The right jaw of a small walking robot is turned by a micro servo of 0.18 N m at stall and has to drive the left jaw by the same angle the other way, so that together they grip light blocks. From its pivot, the left jaw's pivot is 27 mm away and the left jaw, with teeth of module 1.5 and 20° pressure angle, shows a tooth gap on the line between them at rest; the servo's arm horn comes from below, its top 4.2 mm above the floor of the slot that the jaw swings in, with a hub 7 mm across and an arm 1.5 mm thick whose 4 mm wide tip is centred 14 mm out, held by an M2 screw from above. The tips should lie at least 110 mm from the pivots and meet midway between the jaws after 12 to 14° of closing from rest, with 20° of opening the other way, in a slot 7 mm high; 50 a year.

Half the servo's torque has to cross to the other jaw, so the hub carries gear teeth. Module 1.5 with 18 teeth to the full circle gives a pitch radius of 13.5 mm, half the distance between pivots. Five teeth are enough for a 34° swing, and an odd number puts a tooth opposite the neighbour's gap. The tooth force is 0.09 N m / 13.5 mm = 6.7 N. On a 5 mm wide tooth that is about 6.7 / (5 x 1.5 x 0.3) = 3 MPa.

The jaw is a flat PLA blade, 5 mm thick, which leaves 1 mm above and below in the slot. It curves out and back in to a tip about 125 mm from the pivot, rounded to 0.6 mm.

A pocket in the underside, shaped like the arm horn with 0.2 mm of play, takes the torque, so the M2 screw only holds the jaw down. It is printed with the pocket up, which needs no support.

CAD program (CadQuery, mm):

```python
"""Driven mandible."""

from math import acos, cos, degrees, radians, sin, tan
import cadquery as cq

POINT_R = 0.6  # a nozzle prints no sharp point
MICRO_BOSS = 26.5
ARM_HUB_D = 7
ARM_REACH = 14
ARM_TIP_D = 4
ARM_TOP = 30.4
JAW_T = 5
JAW_MODULE, JAW_TEETH, JAW_BACKLASH, PRESSURE_ANGLE = 1.5, 18, 0.2, 20
JAW_Y = JAW_MODULE * JAW_TEETH / 2
JAW_HUB_R = JAW_Y - 1.25 * JAW_MODULE
JAW_BACK = [(-10, 5), (3.5, 24), (11, 34), (23, 42)]
JAW_BOW, JAW_TIP = (75, 35), (127, 13)
JAW_BITE = [(106, 15), (94, 20.5), (82, 19.5), (50, 29), (28, 28.5), (16.5, 19.5), (11, 2)]
MICRO_Z = -JAW_T - 0.7 - MICRO_BOSS
ARM_ANGLE = 62
ARM_PLAY = 0.2


def polar(radius, angle):
    return radius * cos(radians(angle)), radius * sin(radians(angle))


def gear_tooth():
    """One involute tooth of the mandibles' gear sectors, along +x."""
    base = JAW_Y * cos(radians(PRESSURE_ANGLE))

    def half_angle(radius):
        def involute(angle):
            return degrees(tan(angle) - angle)
        return 90 / JAW_TEETH - degrees(JAW_BACKLASH / 4 / JAW_Y) + involute(radians(PRESSURE_ANGLE)) - involute(acos(base / radius))

    radii = (base, JAW_Y, (2 * JAW_Y + JAW_MODULE) / 2, JAW_Y + JAW_MODULE)
    flank = [polar(radius, half_angle(radius)) for radius in radii]
    root = polar(JAW_HUB_R - 1, half_angle(base))
    opposite = [(x, -y) for x, y in reversed(flank)]
    return (
        cq.Workplane("XY")
        .moveTo(*root)
        .lineTo(*flank[0])
        .spline(flank[1:], includeCurrent=True)
        .lineTo(*opposite[0])
        .spline(opposite[1:], includeCurrent=True)
        .lineTo(root[0], -root[1])
        .close()
        .extrude(-JAW_T)
    )


def mandible(teeth):
    body = (
        cq.Workplane("XY")
        .moveTo(*JAW_BACK[0])
        .spline(JAW_BACK[1:], includeCurrent=True)
        .threePointArc(JAW_BOW, JAW_TIP)
        .lineTo(*JAW_BITE[0])
        .threePointArc(JAW_BITE[1], JAW_BITE[2])
        .threePointArc(JAW_BITE[3], JAW_BITE[4])
        .threePointArc(JAW_BITE[5], JAW_BITE[6])
        .close()
        .extrude(-JAW_T)
        .edges(cq.selectors.NearestToPointSelector((*JAW_TIP, -JAW_T / 2)))
        .fillet(POINT_R)
        .union(cq.Workplane("XY").circle(JAW_HUB_R).extrude(-JAW_T))
    )
    step = 360 / JAW_TEETH
    tooth = gear_tooth()
    for i in range(teeth):
        angle = -90 + step * (i - (teeth - 1) / 2)
        body = body.union(tooth.rotate((0, 0, 0), (0, 0, 1), angle))
    return body


def arm(top, play=0):
    return (
        cq.Workplane("XY", origin=(0, 0, top))
        .circle(ARM_HUB_D / 2 + play)
        .extrude(-JAW_T)
        .pushPoints([(ARM_REACH / 2, 0)])
        .slot2D(ARM_REACH + ARM_TIP_D + 2 * play, ARM_TIP_D + 2 * play)
        .extrude(-JAW_T)
    )


jaw = mandible(5).mirror("XZ").cut(cq.Workplane("XY").circle(1.2).extrude(-JAW_T))
# The pocket keys it to the arm horn
jaw = jaw.cut(arm(MICRO_Z + ARM_TOP, ARM_PLAY).rotate((0, 0, 0), (0, 0, 1), -ARM_ANGLE))

result = jaw
```
